- Closes the far end of a linear stage, and keeps loose nuts and strips from sliding out of grooves in the base's sides.
- Datum: screw axis; positions as (across, up).
- It seats on a block 60 mm wide, from 29 below the axis to 20 above, with M3 threads at (±10, -23) and (±10, 14). In the block's bore the screw's end turns, 0.7 mm short of the seat.
- Base outline behind it: 75 mm wide, up to 6.5 above the axis, on a foot 69 mm wide and 4.8 mm high. The side grooves lie between 33 and 37.5 from the centre, and from 31.9 to 2.4 below the axis.
- Cover outline: 62 mm wide, up to 22, with a 35 mm wide crown up to 25.
- An oiling needle, 1.2 mm in diameter, enters at (0, -21).
- The bed is 42 below the axis; a load plate may pass 28 above it. Touch neither.
- Only handling loads. Dry factory air.
- 1,500 needed each year.

With only handling loads, a flat sheet is enough: 5052-H32, 3 mm thick, laser-cut, then countersunk in a jig, tumbled and anodised. Three millimetres takes the full countersink of an M3 head, so the screws lie flush.

The outline follows what it closes. It is 74 mm wide over the base, which covers the side grooves to within 0.5 mm of the wall's face, and 62 mm wide over the cover. Its top is 25.5 mm above the axis, just over the cover's crown and 2.5 mm below a passing load plate. The lower edge stays 2 mm off the bed, so the base alone sets the stage's height.

A 4 mm hole admits the oiling needle with the plate in place.

The model, in FreeCAD:

```python
"""End plate.

x runs across, y outward, away from the stage's motor, z up from the bed: the screw axis is at x = 0, z = 42.
"""

import math

import FreeCAD as App
import Part
from FreeCAD import Vector

CLEAR = {3: 3.4, 4: 4.5, 5: 5.5}
base_r = 4
relief_w, relief_h, relief_slope = 26.5, 2, 3  # under the plate's middle
rail_z = 10
flange_w = 74
flange_bottom = 2
flange_foot_w, flange_heel, heel_waist = 66.5, 7, (1.5, 3)
oil_hole_d = 4  # passes the 1.2 oiling needle
end_plate_t, end_plate_corner_r = 3, 3
end_plate_knee, end_plate_brow, end_plate_top, end_plate_slope = 49.5, 65.5, 67.5, 1.5
end_screw_x, end_screws_z = 10, (19, 56)
countersink_d = 6.8
cover_w = 62
crown_w = 35
oil_port_z = 11


def pairs(*points):
    """Each point and its mirror image in x."""
    return [(side * x, other) for x, other in points for side in (-1, 1)]


oil_holes = [(0, rail_z + oil_port_z)]
end_plate_holes = pairs(*[(end_screw_x, z) for z in end_screws_z])
ALONG = Vector(0, 1, 0)


def symmetric(half):
    """A section from the corners (x, z, radius) of its right half, listed from the bottom up."""
    points = half + [(-x, z, r) for x, z, r in reversed(half)]
    corners = [Vector(x, 0, z) for x, z, _ in points]
    arcs = []
    for i, (_, _, radius) in enumerate(points):
        corner = corners[i]
        back = (corners[i - 1] - corner).normalize()
        ahead = (corners[(i + 1) % len(corners)] - corner).normalize()
        half_angle = back.getAngle(ahead) / 2
        inward = (back + ahead).normalize()
        tangent = radius / math.tan(half_angle)
        middle = radius / math.sin(half_angle) - radius
        arcs.append((corner + back * tangent, corner + inward * middle, corner + ahead * tangent))
    edges = []
    for i, (start, middle, end) in enumerate(arcs):
        edges.append(Part.LineSegment(arcs[i - 1][2], start).toShape())
        edges.append(Part.Arc(start, middle, end).toShape())
    return Part.Face(Part.Wire(edges))


def plate_foot():
    """The right half of the lower edge; the flange sizes are shared with the plate at the stage's motor end."""
    return [
        (relief_w / 2 - relief_slope, flange_bottom + relief_h, 5), (relief_w / 2, flange_bottom, 2), (flange_foot_w / 2, flange_bottom, 1),
        (flange_foot_w / 2 + heel_waist[0], flange_bottom + heel_waist[1], 5), (flange_w / 2, flange_heel, 1),
    ]


def end_plate_section():
    return symmetric(plate_foot() + [
        (flange_w / 2, end_plate_knee, base_r), (cover_w / 2, end_plate_knee, 1), (cover_w / 2, end_plate_brow, end_plate_corner_r),
        (crown_w / 2 + end_plate_slope, end_plate_brow, 1), (crown_w / 2, end_plate_top, 1),
    ])


plate = end_plate_section().extrude(ALONG * end_plate_t)
for x, z in end_plate_holes:
    plate = plate.cut(Part.makeCylinder(CLEAR[3] / 2, end_plate_t + 2, Vector(x, -1, z), ALONG))
    # 90 degree countersink: as deep as its radius
    plate = plate.cut(Part.makeCone(countersink_d / 2, 0, countersink_d / 2, Vector(x, end_plate_t, z), -ALONG))
for x, z in oil_holes:
    plate = plate.cut(Part.makeCylinder(oil_hole_d / 2, end_plate_t + 2, Vector(x, -1, z), ALONG))

result = plate
Part.show(result)
```
